An unmanned aircraft's body ends in a blunt nose, through which an air data boom passes. This part closes the nose and steadies the boom.

Datum: the foremost point of the nose, on the boom's axis.

- Outer form: in plan, the edge lies 1.78 × (√(x² + 45²) − 45) mm aft at x mm to either side. At 60 mm aft the body reaches 67 mm above and 49 mm below the axis. The full surface is supplied.
- Upper and lower body skins, 3 mm thick, begin 60.25 mm aft and must continue the surface flush.
- The boom is a tube of 22 mm, clamped 339 mm aft. It reaches 880 mm forward and presses sideways on the nose with about 35 N at 3.5 g.
- Other equipment begins 115 mm aft.
- Outdoors, up to 60 °C in the sun.
- Two a year.

The boom is clamped at one short place far behind, so the nose has to be its second support. I leave the first 30 mm solid and bore it to 22.3 mm. That gives a long seat, with 0.15 mm of play all round for sliding the tube in.

The outside curves both ways and the inside has a step. At two a year that suits printing in nylon powder, which needs no mould.

Behind the solid tip the wall is 7 mm. The outer surface stops 59.75 mm aft, half a millimetre short of the skins. There the wall steps in by 3.12 mm, the skin plus 0.12 mm of glue, and runs on to 85 mm. This lap is nearly 4 mm thick and gives both skins about 25 mm of bonded seat, which also lines them up with each other.

The part in CadQuery (millimetres):

```python
"""Nose cap. x runs to the left, y aft and z up; the brief's datum lies at (0, 0, -85)."""

import math
import cadquery as cq

UP, DOWN = 1, -1
BOND = 0.12  # glue line
SEAM = 0.25  # half the gap where two skins butt
CHORD = 610
SWEEP = 22
ROOT_X, KINK_X, KINK_Y = 475, 1270, 1169  # wing joint; trailing-edge kink, and the leading edge there
NOSE_SLOPE, NOSE_ROUND, STRAKE_BLEND, TAIL_ROUND = 1.78, 45, 50, 25
SHARES = (0, 0.04, 0.16, 0.36, 0.56, 0.75, 0.9, 1)
CENTRE_ROW = {UP: (-85, -3, 72, 120, 100, 30, -58, -121.8), DOWN: (-85, -146, -208, -250, -240, -198, -156, -128.2)}
ROOT_ROW = {UP: (-35, 8, 50, 66, 30, -34, -62, -75), DOWN: (-35, -78, -125, -150, -137, -112, -91, -81.4)}
KINK_HALF = (0, 21, 32.3, 36.6, 28.8, 16.4, 7.5, 3.2)
SHELL = 3  # wall of the formed skins
NOSE_CAP_Y, CAP_LAP, CAP_WALL = 60, 25, 7
BOOM_D = 22
BOOM_Z = CENTRE_ROW[UP][0]
LAND_DEPTH = SHELL + BOND


def tan(a):
    return math.tan(math.radians(a))


def spaced(a, b, count):
    return [a + (b - a) * k / count for k in range(count + 1)]


def leading(x):
    nose, wing = NOSE_SLOPE * (math.hypot(x, NOSE_ROUND) - NOSE_ROUND), KINK_Y + tan(SWEEP) * (abs(x) - KINK_X)
    return wing - STRAKE_BLEND * math.log(1 + math.exp((wing - nose) / STRAKE_BLEND))


def trailing(x):
    return KINK_Y + CHORD + tan(SWEEP) * (KINK_X - math.hypot(x, TAIL_ROUND))


KNOTS = [math.sqrt(share) for share in SHARES]
STEPS = [b - a for a, b in zip(KNOTS, KNOTS[1:])]


def faired(row):
    """A row of offsets, and after it the curvatures of the batten that lies through them."""
    slopes, bends = [(b - a) / h for a, b, h in zip(row, row[1:], STEPS)], [0] * len(row)
    for k in [*range(1, len(STEPS))] * 40:
        bends[k] = (6 * (slopes[k] - slopes[k - 1]) - STEPS[k - 1] * bends[k - 1] - STEPS[k] * bends[k + 1]) / (2 * (STEPS[k - 1] + STEPS[k]))
    return [*row, *bends]


OFFSETS = {side: [*zip(faired(CENTRE_ROW[side]), faired(ROOT_ROW[side]), faired([side * h for h in KINK_HALF]))] for side in (UP, DOWN)}


def station(x):
    """Edges, their rounded courses further in, and the offsets of the section at x."""
    def arch(centre, root, slope):
        q, rise, end = (x / ROOT_X) ** 2, root - centre, slope * ROOT_X / 2
        return centre + (2 * rise - end) * q + (end - rise) * q * q if abs(x) < ROOT_X else root + slope * (abs(x) - ROOT_X)

    courses = [arch(edge(0), edge(ROOT_X), edge(ROOT_X + 0.5) - edge(ROOT_X - 0.5)) if abs(x) < ROOT_X else edge(x) for edge in (leading, trailing)]
    return leading(x), trailing(x), *courses, {side: [arch(a, b, (c - b) / (KINK_X - ROOT_X)) for a, b, c in rows] for side, rows in OFFSETS.items()}


def aft(x, u):
    """The station y at which u, the root of the chord's share, lies."""
    front, back, round_front, round_back, _ = station(x)
    front, back = round_front + (front - round_front) * (1 - u * u) ** 5, round_back + (back - round_back) * u ** 6
    return front + (back - front) * u * u


def surface(x, u, side):
    """Point and outward normal of the body or the inner wing."""
    def point(x, u):
        k, row = sum(u > knot for knot in KNOTS[1:-1]), station(x)[4][side]
        t = (u - KNOTS[k]) / STEPS[k]
        return x, aft(x, u), sum(w * row[i] + (w ** 3 - w) * STEPS[k] ** 2 / 6 * row[i + len(KNOTS)] for i, w in ((k, 1 - t), (k + 1, t)))

    (_, yx, zx), (_, yu, zu) = ([q - p for p, q in zip(point(x - dx, u - du), point(x + dx, u + du))] for dx, du in ((0.05, 0), (0, 1e-4)))
    normal = (yx * zu - zx * yu, -0.1 * zu, 0.1 * yu)
    return point(x, u), [side * v / math.hypot(*normal) for v in normal]


def contour(x, side, depth, run, count):
    """The curve of a layer in the plane at x."""
    points = []
    for u in spaced(*run, count):
        normal = (0, 0, 0)
        for _ in range(8 if depth else 1):
            point, normal = surface(x + depth * normal[0], u, side)
        points.append(cq.Vector(x, point[1] - depth * normal[1], point[2] - depth * normal[2]))
    return cq.Edge.makeSpline(points, parameters=list(range(count + 1)))


def between(a, b):
    """The closed outline of two curves that run the same way."""
    ends = ((a.endPoint(), b.endPoint()), (a.startPoint(), b.startPoint()))
    return cq.Wire.assembleEdges([a, *(cq.Edge.makeLine(p, q) for p, q in ends if (p - q).Length > 1e-4), b])


def nose_solid(depth, span, end, step):
    """The forebody, depth under its surface, back to end, the root of a share of the chord."""
    sections = [
        between(*(contour(x, side, depth, (0, end), 10) for side in (UP, DOWN)))
        for x in spaced(*span, round((span[1] - span[0]) / step))
    ]
    return cq.Workplane(obj=cq.Solid.makeLoft(sections))


def slab(y0, y1):
    return cq.Workplane(origin=(0, y0, 0)).box(300, y1 - y0, 800, centered=(True, False, True))


def ahead_of(depth, y):
    return nose_solid(depth, (-96, 96), 0.24, 8).intersect(slab(-20, y))


hollow = nose_solid(CAP_WALL, (-96, 96), 0.26, 8).intersect(slab(30, 200))
boom = cq.Workplane("XZ", origin=(0, -10, BOOM_Z)).circle((BOOM_D + 0.3) / 2).extrude(-(NOSE_CAP_Y + 10))

result = (
    ahead_of(0, NOSE_CAP_Y - SEAM)
    .union(ahead_of(LAND_DEPTH, NOSE_CAP_Y + CAP_LAP))
    .cut(hollow)
    .cut(boom)
)
```
